- Job: gives a weatherproof door's foam seal an edge to shut on, along the top or bottom of its opening. The top one also takes the lock's pull.
- Opening: 1,217.5 mm long and 284.6 mm high. Similar edges run up both ends and must join without gaps.
- Datum: the door's outer face when shut, and the opening's edge.
- Door: its folded edge lies 3.5 to 5 mm from the opening's edge and reaches 15 mm deep.
- Seal: 12 mm wide, centred 20 mm from the opening's edge. When squeezed, its face is 6.9 mm deep.
- Lock cam: bears from behind, 19.6 mm deep, and reaches to 11 mm from the opening's edge.
- Load: about 300 N from the cam.
- Rain on the outside. 240 a year.

The stop has to pass behind the door's folded edge and then come forward to the seal. An angle does both. Its long leg, 22.2 mm, reaches in from the frame at 16.6 to 19.6 mm deep, 1.6 mm behind the fold. Its short leg, 12.7 mm, stands forward and meets the foam 6.9 mm deep, near the middle of the strip. The 3 mm edge presses a narrow line into soft foam, which seals with little force.

The cam slides on the long leg's flat back. Its 300 N acts about 17 mm from the weld; spread over some 40 mm of length, that is roughly 85 MPa in 3 mm of S235.

The piece is sawn from angle and mitred at both ends, 1,217.5 mm long at the frame and 1,173 mm at the inner edge. The seal line then runs on round the corners. It is welded all along to keep rain out, then painted.

CAD program (CadQuery, mm):

```python
"""Door stop, placed as along the opening's top; the bottom one is turned half round about z.

x runs along the opening from its middle. y = 0 is the inner edge, and y = 22.2 the opening's edge.
z = 0 is the long leg's back, 19.6 mm behind the door's outer face, and z points outward.
"""

import cadquery as cq

INCH = 25.4
TUBE_W = 1.625 * INCH
BOX_L = 1300
INSIDE_X = BOX_L / 2 - TUBE_W
OPENING_L = 2 * INSIDE_X
ANGLE_W, ANGLE_H, ANGLE_T = 0.875 * INCH, 0.5 * INCH, 3  # door stops
DOOR_STOP_L = OPENING_L - 2 * ANGLE_W
length = DOOR_STOP_L

angle = (
    cq.Workplane("XY")
    .polyline([
        (-length / 2, 0),
        (length / 2, 0),
        (length / 2 + ANGLE_W, ANGLE_W),
        (-length / 2 - ANGLE_W, ANGLE_W),
    ])
    .close()
    .extrude(ANGLE_H)
    .cut(
        cq.Workplane("XY", origin=(0, ANGLE_T, ANGLE_T))
        .box(length + 2 * (ANGLE_W + 1), ANGLE_W, ANGLE_H, centered=(True, False, False))
    )
)

result = angle
```
